A gripping head on our line robot is made of two upright plates that slide together. We need the piece that closes the top of one plate and holds its end of the tie between them.

Take the middle of the plate's top edge, on its inner face, as zero: x along the edge, y toward the other plate, depth downward.
- The plate is 72 mm wide and has M4 clearance holes at x = ±26, 5 mm down.
- The other plate's cap closes up to y = 29. The two must not touch.
- The tie is a flat steel strip along y, 5 mm thick and 12 mm high. It lies against a face at x = 15.5 and is held by M4 screws along x, at y = 8 and 20, 17 mm down. It pulls toward the other plate with up to 140 N.
- A wheel's rim turns below, from 26 mm down, between y = 9 and 29.
- Nothing may rise above the plate.

Outdoor use; 15 a year.

The strip pulls 12 mm below the plate's screws, so the cap wants to tip about its upper edge: 140 N × 17 mm over the 5 mm from edge to screws is 476 N. The strip's middle lies at x = 18, so the M4 at x = 26 takes 44/52 of that, 403 N. Two threads 9.2 mm deep in the cap's edge hold that easily.

The cap is 66 mm wide and 10 mm thick and ends 0.25 mm short of the closing plane. Under it hangs a lug, 9.5 mm thick and 24 mm long, whose face at x = 15.5 carries the strip. Its thickness gives both M4 screws full thread. It ends 24 mm down, which leaves 2 mm over the wheel's rim.

Cap and lug are one piece of 6061, so no joint lies in the tie's path. It is milled from below for outline and lug, then from above, then tapped from the sides. Three 10 mm holes go through the top, clear of the lug.

The part in CadQuery (millimetres):

```python
"""Frame cap. x is as in the brief; y runs from the closing plane at 0 to the plate's inner face at 29, and z upward to the plate's top edge at 246."""

import cadquery as cq

PITCH = {3: 0.5, 4: 0.7, 5: 0.8, 6: 1, 8: 1.25}
FRAME_Y = 29
WHEEL_GAP = 0.25
CAP_Z, CAP_W, CAP_H, CAP_SCREW_X, CAP_HOLE_X = 236, 66, 10, 26, 21
LATCH_Z = 229
LATCH_LUG_X = (-15, -6)
LATCH_LUG_R = 7
TONGUE_GAP = 0.5
TONGUE_SCREW_Y = (9, 21)


def block(x, y, z):
    return cq.Workplane("XY", origin=(x[0], y[0], z[0])).box(
        x[1] - x[0], y[1] - y[0], z[1] - z[0], centered=False
    )


def tapped(places, m, depth):
    """A blind thread, with the tap drill's hole under it."""
    thread = places.circle(m / 2).extrude(depth)
    drill = places.circle((m - PITCH[m]) / 2).extrude(depth + 2.5 * PITCH[m])
    return thread.union(drill)


CAP_HOLES = [(s * CAP_SCREW_X, CAP_Z + CAP_H / 2) for s in (-1, 1)]


def frame_threads(holes):
    """M4 threads in the edge that lies against the plate's inner face."""
    return tapped(cq.Workplane("XZ", origin=(0, FRAME_Y, 0)).pushPoints(holes), 4, 9.2)


def cap_blank(lug_x, lug_y):
    """The cap with the tie's lug under it, still without the threads for the strip."""
    holes = (
        cq.Workplane("XY", origin=(0, 0, CAP_Z))
        .pushPoints([(k * CAP_HOLE_X, 11) for k in (-1, 0, 1)])
        .circle(10 / 2)
        .extrude(CAP_H)
    )
    return (
        block((-CAP_W / 2, CAP_W / 2), (WHEEL_GAP, FRAME_Y), (CAP_Z, CAP_Z + CAP_H))
        .edges("|Z")
        .edges("<Y")
        .fillet(4)
        .cut(holes)
        .union(block(lug_x, lug_y, (LATCH_Z - LATCH_LUG_R, CAP_Z)))
        .cut(frame_threads(CAP_HOLES))
    )


TONGUE_X = TONGUE_GAP - LATCH_LUG_X[0]  # the lug's face that the strip lies against

blank = cap_blank((-LATCH_LUG_X[1], TONGUE_X), (TONGUE_SCREW_Y[0] - 6, TONGUE_SCREW_Y[1] + 6))
tongue_threads = (
    cq.Workplane("YZ")
    .pushPoints([(y, LATCH_Z) for y in TONGUE_SCREW_Y])
    .circle(4 / 2)  # M4
    .extrude(TONGUE_X)
)

result = blank.cut(tongue_threads)
```
